Robot vacuum cleaners look for stairs with infrared sensors in their floor. This part lets the light through and keeps dirt out. Sizes are from the centre of its seat; z is up.

- The seat is the top of a chassis boss at z = 0, with an opening 16.3 × 7.3 mm through it. The boss has pilots for 2.2 mm screws at x = ±11.
- Nothing may reach below z = −7.7, where it could scrape.
- A sensor board, 28 × 9 mm, lies on top and shares the screws. Emitter and receiver look down at x = ±3.5.
- An opaque insert stands between board and window, with a tube of 4.2 × 2.3 mm for each diode and about 1 mm of wall round them. It will be made to fit. Its gate leaves up to 0.6 mm on one end, and it may go in either way round.
- Wiped with a damp cloth; 400,000 a year.

I make window, dirt seal and board seat one injection moulding, in dark PC that passes infrared. PC is also tough and stands wiping with a damp cloth.

It is a small cup, 16 × 7 mm outside, so it drops into the opening with 0.3 mm of play. Walls and floor are 1.2 mm, which leaves 13.6 × 4.6 mm inside for the opaque insert. The window's face lies 7.4 mm below the seat, just inside the limit, so that little dirt can gather under it.

A flange, 28 × 9 × 1.4 mm, rests on the boss and carries the board; two 2.5 mm holes let the shared screws through. A relief in the flange, 0.6 mm deep at both ends, clears the insert's gate whichever way it is turned. The core that forms the room is polished, since its end makes the window's inner face.

The part in CadQuery (millimetres):

```python
"""Cliff lens."""

import cadquery as cq

SIDES = (1, -1)  # left, right
DRAFT = 0.6
VESTIGE = 0.6  # room for what is left of a gate
CLEAR = {2.2: 2.5, 2.9: 3.2}
SENSOR_L, SENSOR_W, SENSOR_HOLE_X = 28, 9, 11
CLIFF_SEAT_Z = 23
LENS_FLANGE = 1.4
LENS_L = 16
LENS_W = 7
LENS_Z = 15.6
LENS_WALL = 1.2
LENS_T = 1.2


def centred(w, h, r):
    return cq.Sketch().rect(w, h).vertices().fillet(r)


def prism(sketch, z0, z1, angle=DRAFT):
    """The sketch, laid at z0 and extruded to z1; its sides lean in toward z1 by the draft angle."""
    return cq.Workplane("XY", origin=(0, 0, z0)).placeSketch(sketch).extrude(z1 - z0, taper=angle)


SENSOR_HOLES = [(s * SENSOR_HOLE_X, 0) for s in SIDES]
LENS_FLOOR = LENS_Z - CLIFF_SEAT_Z + LENS_T


def lens_room(play=0):
    return centred(LENS_L - 2 * (LENS_WALL + play), LENS_W - 2 * (LENS_WALL + play), 0.5)


lens = (
    prism(centred(SENSOR_L, SENSOR_W, 2), 0, LENS_FLANGE, 0)
    .union(prism(centred(LENS_L, LENS_W, 0.9), 0, LENS_Z - CLIFF_SEAT_Z))
    .cut(prism(lens_room(), LENS_FLANGE, LENS_FLOOR))
    .cut(prism(centred(LENS_L - 2 * (LENS_WALL - VESTIGE), 2.4, 0.5), LENS_FLANGE, 0, 0))  # room for the baffle's gate, either way round
    .faces(">Z")
    .workplane(origin=(0, 0, LENS_FLANGE))
    .pushPoints(SENSOR_HOLES)
    .hole(CLEAR[2.2], LENS_FLANGE)
)

result = lens
```
